This shield closes a servo motor's body and holds its rear bearing, encoder anchor and rear housing; 1,500 a year. Stations count back from the mounting face, angles clockwise from the top, seen from the front: the body ends at 81 with a 66 mm bore and four M4 threads on radius 38.4 from 55°, windings reach 74, and the 32 mm bearing at 82 to 92 must slide, with 35 N sideways and a 45 N wave spring 1.4 mm high behind it. The rear housing, 66 mm in the bore, stops at 100.6 over a 3.2 mm gasket, squeezed to 2.6 mm, on the face at 95, pulled by four M4 screws on radius 38.4 from 35°; the encoder's anchor takes M2.5 screws at 100.6 on radius 28.5 at 90° and 270°, a 4.1 x 3.8 mm plug passes at radius 24, 332°, and mounting screws need the corners free.

Bosses, pads and pockets on both sides make this a casting. Gravity die casting in A356 suits 1,500 a year, with 2° of draft in the pockets.

The spigot and bearing seat are turned in one chucking, so that the shaft runs true to the body. The seat is 32.02 mm, free for the bearing to slide, and goes on to station 93.4, where a lip takes the spring. A 5 mm web joins the bearing boss to the outer ring. Pockets on both sides of it save metal and leave room under the encoder's anchor.

The rear ring ends at 100.6 and is the metal stop for the rear housing, so it, and not screw torque, sets the gasket's squeeze. Two 9 mm pads rise to the same height for the anchor. The spigot has a groove for a 1.5 mm O-ring. The body's screw heads are sunk 5 mm, below the gasket, and a 6 mm hole passes the plug.

The part in FreeCAD (millimetres):

```python
"""Rear shield. z is the station behind the mounting face; x points up and y to the right, seen from the front."""

import math
import FreeCAD as App
import Part
from FreeCAD import Vector

LEAD = 0.5  # lead-in chamfer
DRAFT = 1  # degrees, outside of castings and mouldings
CORE_DRAFT = 2  # degrees, in cast pockets
SPIGOT_PLAY = 0.04
PITCH = {2.5: 0.45, 3: 0.5, 4: 0.7}
CLEARANCE = {2.5: 2.9, 3: 3.4, 4: 4.5}
TAP_MOUTH = 0.2
DRILL_POINT = 140
CORD_GROOVE_W = 2
CORD_GROOVE_DEPTH = 1.2
CORD_GROOVE_FROM = 1.6
HOUSING_END = 81
FLAT, RECESS, RECESS_ROOT = 37, 27, 33  # from the axis: flats, walls of the corner recesses, foot of these walls
ROOT_R = 1
STATOR_BORE = 66
BODY_SCREW_R, SHIELD_SCREW_ANGLE, REAR_SCREW_ANGLE, BODY_CBORE, BODY_CBORE_DEPTH = 38.4, 55, 35, 7.5, 5
SWITCH_ANGLE = 332
SWITCH_R = 24
REAR_BEARING = (12, 32, 10)  # 6201
REAR_BEARING_AT, REAR_BEARING_PLAY, SPRING_ROOM = 82, 0.02, 1.4  # it floats in the shield
SHIELD_END = 95
SHIELD_SPIGOT_FROM, SHIELD_RING_END, SHIELD_RING_R = 75.5, 100.6, 29
SHIELD_BOSS_R, WEB_FROM, WEB_END, SHIELD_HOLE = 20.5, 91, 96, 22
SPRING_SEAT = REAR_BEARING_AT + REAR_BEARING[2] + SPRING_ROOM
PAD_R, PAD_D, PAD_THREAD = 28.5, 9, 6  # two pads for the encoder's anchor
SWITCH_HOLE_D = 6  # passes the thermal switch's plug


def polar(radius, angle):
    return radius * math.cos(math.radians(angle)), radius * math.sin(math.radians(angle))


def circle_of(radius, count, start=0):
    return [polar(radius, start + 360 * k / count) for k in range(count)]


def repeated(corners, count):
    turns = [polar(1, 360 * k / count) for k in range(count)]
    return [(x * c - y * s, x * s + y * c, r) for c, s in turns for x, y, r in corners]


def plain_outline(inset=0):
    """The corners of the body's outline, with its walls moved in by inset."""
    flat, recess = FLAT - inset, RECESS - inset
    root = RECESS_ROOT - inset * math.tan(math.radians(22.5))
    root_r, edge_r = ROOT_R + inset, 0.8 - inset
    return repeated([(root, -recess, root_r), (flat, -recess, edge_r), (flat, recess, edge_r), (root, recess, root_r)], 4)


def rounded(corners):
    """For each corner: where its arc begins, its middle, where it ends, and its radius."""
    arcs = []
    for before, (x, y, r), after in zip(corners[-1:] + corners[:-1], corners, corners[1:] + corners[:1]):
        tip = Vector(x, y, 0)
        back = (Vector(before[0], before[1], 0) - tip).normalize()
        on = (Vector(after[0], after[1], 0) - tip).normalize()
        half = back.getAngle(on) / 2
        middle = tip + (back + on).normalize() * (r / math.sin(half) - r)
        arcs.append((tip + back * (r / math.tan(half)), middle, tip + on * (r / math.tan(half)), r))
    return arcs


def outline(corners, z=0):
    """A wire of these corners at station z."""
    arcs = rounded(corners)
    edges = []
    for (start, middle, end, r), following in zip(arcs, arcs[1:] + arcs[:1]):
        if r:
            edges.append(Part.Arc(start, middle, end).toShape())
        edges.append(Part.LineSegment(end, following[0]).toShape())
    return Part.Wire(edges).translated(Vector(0, 0, z))


def revolved(points):
    """A solid of (radius, z) points, revolved about z."""
    corners = [Vector(r, 0, z) for r, z in points]
    face = Part.Face(Part.makePolygon(corners + corners[:1]))
    return face.revolve(Vector(0, 0, 0), Vector(0, 0, 1), 360)


def to_axis(points):
    return [(0, points[0][1]), *points, (0, points[-1][1])]


def tap_drill(d):
    return round(d - PITCH[d], 2)


def drill_tip(d):
    return d / 2 / math.tan(math.radians(DRILL_POINT / 2))


def drill_depth(d, thread):
    return thread + 2 * PITCH[d]


def tapped_hole(d, thread, through=False):
    """A hole from z = 0 downward, with its chamfered mouth and, if blind, the tap drill's end."""
    points = [(d / 2 + TAP_MOUTH, 0), (d / 2, -TAP_MOUTH), (d / 2, -thread)]
    core, deep = tap_drill(d), drill_depth(d, thread)
    end = [(0, -thread)] if through else [(core / 2, -thread), (core / 2, -deep), (0, -deep - drill_tip(core))]
    return revolved([(0, 0), *points, *end])


def spigot(d, root, tip, chamfer=LEAD):
    """A spigot for a bore of d, from its tip to its root."""
    r, way = (d - SPIGOT_PLAY) / 2, math.copysign(1, tip - root)
    return [(r - chamfer, tip), (r, tip - way * chamfer), (r, root)]


def cord_groove(d, start):
    r = d / 2 - CORD_GROOVE_DEPTH
    return [(r, start), (d / 2, start), (d / 2, start + CORD_GROOVE_W), (r, start + CORD_GROOVE_W)]


SHIELD_SCREWS = circle_of(BODY_SCREW_R, 4, SHIELD_SCREW_ANGLE)
REAR_SCREWS = circle_of(BODY_SCREW_R, 4, REAR_SCREW_ANGLE)
PAD_SCREWS = circle_of(PAD_R, 2, 90)
SWITCH_PLACE = polar(SWITCH_R, SWITCH_ANGLE)
SHIELD_SPIGOT = spigot(STATOR_BORE, HOUSING_END, SHIELD_SPIGOT_FROM)
SHIELD_RING = spigot(STATOR_BORE, SHIELD_END, SHIELD_RING_END, 0.3)
SHIELD_GROOVE_AT = HOUSING_END - CORD_GROOVE_FROM - CORD_GROOVE_W
FLOATING_R = (REAR_BEARING[1] + REAR_BEARING_PLAY) / 2
SHIELD_BORE = [(FLOATING_R + LEAD, HOUSING_END), (FLOATING_R, HOUSING_END + LEAD), (FLOATING_R, SPRING_SEAT),
               (SHIELD_HOLE / 2, SPRING_SEAT), (SHIELD_HOLE / 2, WEB_END)]


def rear_room_outline(z, lean=0):
    """The rear room's outline at station z, round the two pads, with its walls moved out by lean."""
    corner_r = 2
    to_centre, to_pad = SHIELD_RING_R - corner_r, PAD_D / 2 + corner_r
    y = (to_centre ** 2 - to_pad ** 2 + PAD_R ** 2) / (2 * PAD_R)
    corner = Vector(math.sqrt(to_centre ** 2 - y ** 2), y, 0)
    pad = Vector(0, PAD_R, 0)
    outward = corner * (1 / to_centre)
    from_pad = (corner - pad) * (1 / to_pad)
    rim_r, pad_r = SHIELD_RING_R + lean, PAD_D / 2 - lean

    # ends and middles of the arcs, in turn: one half, then the other
    right = [outward * rim_r, corner + (outward - from_pad).normalize() * (corner_r + lean), pad + from_pad * pad_r]
    left = [Vector(-p.x, p.y, 0) for p in reversed(right)]
    points = [*right, Vector(0, PAD_R - pad_r, 0), *left, Vector(-rim_r, 0, 0)]
    points += [p * -1 for p in points]
    points.append(points[0])
    arcs = [Part.Arc(*points[k:k + 3]).toShape() for k in range(0, len(points) - 1, 2)]
    return Part.Wire(arcs).translated(Vector(0, 0, z))


def shield_rooms():
    """The cored rooms: round the bearing boss in front, and under the encoder's anchor behind."""
    deep = WEB_FROM - SHIELD_SPIGOT_FROM + 3
    lean = deep * math.tan(math.radians(CORE_DRAFT))
    front = [(SHIELD_BOSS_R - lean, WEB_FROM - deep, 0), (SHIELD_RING_R + lean, WEB_FROM - deep, 0), (SHIELD_RING_R, WEB_FROM, 0.8), (SHIELD_BOSS_R, WEB_FROM, 0.8)]
    section = Part.Face(outline(front)).rotated(Vector(0, 0, 0), Vector(1, 0, 0), 90)
    front_room = section.revolve(Vector(0, 0, 0), Vector(0, 0, 1), 360)

    height = SHIELD_RING_END - WEB_END + 3
    top = rear_room_outline(WEB_END + height, height * math.tan(math.radians(CORE_DRAFT)))
    rear_room = Part.makeLoft([rear_room_outline(WEB_END), top], True, True)
    floor_edges = [e for e in rear_room.Edges if e.BoundBox.ZMax < WEB_END + 0.1]
    rear_room = rear_room.makeFillet(1.5, floor_edges)
    return [front_room, rear_room]


height = SHIELD_END - HOUSING_END
inset = height * math.tan(math.radians(DRAFT))
shield = Part.makeLoft([outline(plain_outline(), HOUSING_END), outline(plain_outline(inset), SHIELD_END)], True, True)
shield = shield.fuse(revolved([*SHIELD_SPIGOT, (SHIELD_RING_R, HOUSING_END), (SHIELD_RING_R, SHIELD_SPIGOT_FROM)]))
shield = shield.fuse(revolved(to_axis(SHIELD_RING))).removeSplitter()
for room in shield_rooms():
    shield = shield.cut(room)
shield = shield.cut(revolved(cord_groove(STATOR_BORE, SHIELD_GROOVE_AT)))
shield = shield.cut(revolved(to_axis(SHIELD_BORE)))
for x, y in SHIELD_SCREWS:
    shield = shield.cut(Part.makeCylinder(CLEARANCE[4] / 2, height, Vector(x, y, HOUSING_END)))
    shield = shield.cut(Part.makeCylinder(BODY_CBORE / 2, BODY_CBORE_DEPTH, Vector(x, y, SHIELD_END - BODY_CBORE_DEPTH)))
for x, y in REAR_SCREWS:
    shield = shield.cut(tapped_hole(4, height, through=True).translated(Vector(x, y, SHIELD_END)))
for x, y in PAD_SCREWS:
    shield = shield.cut(tapped_hole(2.5, PAD_THREAD).translated(Vector(x, y, SHIELD_RING_END)))
shield = shield.cut(Part.makeCylinder(SWITCH_HOLE_D / 2, WEB_END - HOUSING_END, Vector(*SWITCH_PLACE, HOUSING_END)))

result = shield.removeSplitter()
Part.show(result)
```
